Design the axle for the feed roller of a terminal crimping applicator. The roller is 14 mm in diameter and 9.4 mm wide, with a 6 mm bore. It runs in a blind groove of the feed lever, and an arm on the press-driven ram carries it.

The arm is 10 mm thick and has an M8 thread right through. The groove's floor lies 10 mm from the arm's left face. At assembly the roller is already in the groove, and the axle can only come in through the arm from the right.

The roller's middle, 5 mm from the arm, takes about 200 N: a 53 N spring at 46 mm and 15 N of strip drag at 116 mm from the lever's pivot, over the roller's 20.5 mm. It works at up to 120 strokes a minute and is greased once a shift. We build 600 applicators a year, with one axle each.

Assembly decides the shape: the bearing end must pass through the arm's own thread. The stud is therefore 5.96 mm in diameter, less than the 6.65 mm core of an M8 thread, and gives the roller 0.04 mm of play.

The stud stands 9.4 mm out of the arm and ends 0.6 mm short of the groove's floor. That floor keeps the roller on, so no clip is needed. At the arm's face the stud bends with 200 × 5/20.8 = 48 MPa, which is low for this steel.

It is turned from 42CrMo4 and nitrided, and the stud is then ground, because the roller turns on it with grease only once a shift. A hexagon head, 10 mm across flats and 3.5 mm high, tightens against the arm's right face. A 2 mm relief under the head lets it seat fully.

The part in FreeCAD (millimetres):

```python
"""Roller axle."""

import math

import FreeCAD as App
import Part
from FreeCAD import Vector

FIT = 0.04
ARM_X = (-2, 8)
ROLLER_W = 9.4
STUD_D = 6


def spun(*profile):
    """Revolves a half section (r, z) about the z axis."""
    points = [Vector(u, 0, v) for u, v in profile]
    section = Part.Face(Part.makePolygon(points + points[:1]))
    return section.revolve(Vector(0, 0, 0), Vector(0, 0, 1), 360)


AXLE_THREAD, AXLE_RELIEF, AXLE_HEAD, AXLE_HEX = ARM_X[1] - ARM_X[0], 2, 3.5, 10
STUD_END = AXLE_THREAD + ROLLER_W

r = (STUD_D - FIT) / 2
stud = spun((0, 0), (3.1, 0), (3.1, -AXLE_RELIEF), (4, -AXLE_RELIEF), (4, 4 - r - AXLE_THREAD), (r, -AXLE_THREAD),
            (r, 0.4 - STUD_END), (r - 0.4, -STUD_END), (0, -STUD_END))

corner_r = AXLE_HEX / 2 / math.cos(math.radians(30))
corners = [Vector(corner_r * math.cos(math.radians(a)), corner_r * math.sin(math.radians(a)), 0)
           for a in range(0, 360, 60)]
head = Part.Face(Part.makePolygon(corners + corners[:1])).extrude(Vector(0, 0, AXLE_HEAD))

result = stud.fuse(head).removeSplitter()
Part.show(result)
```
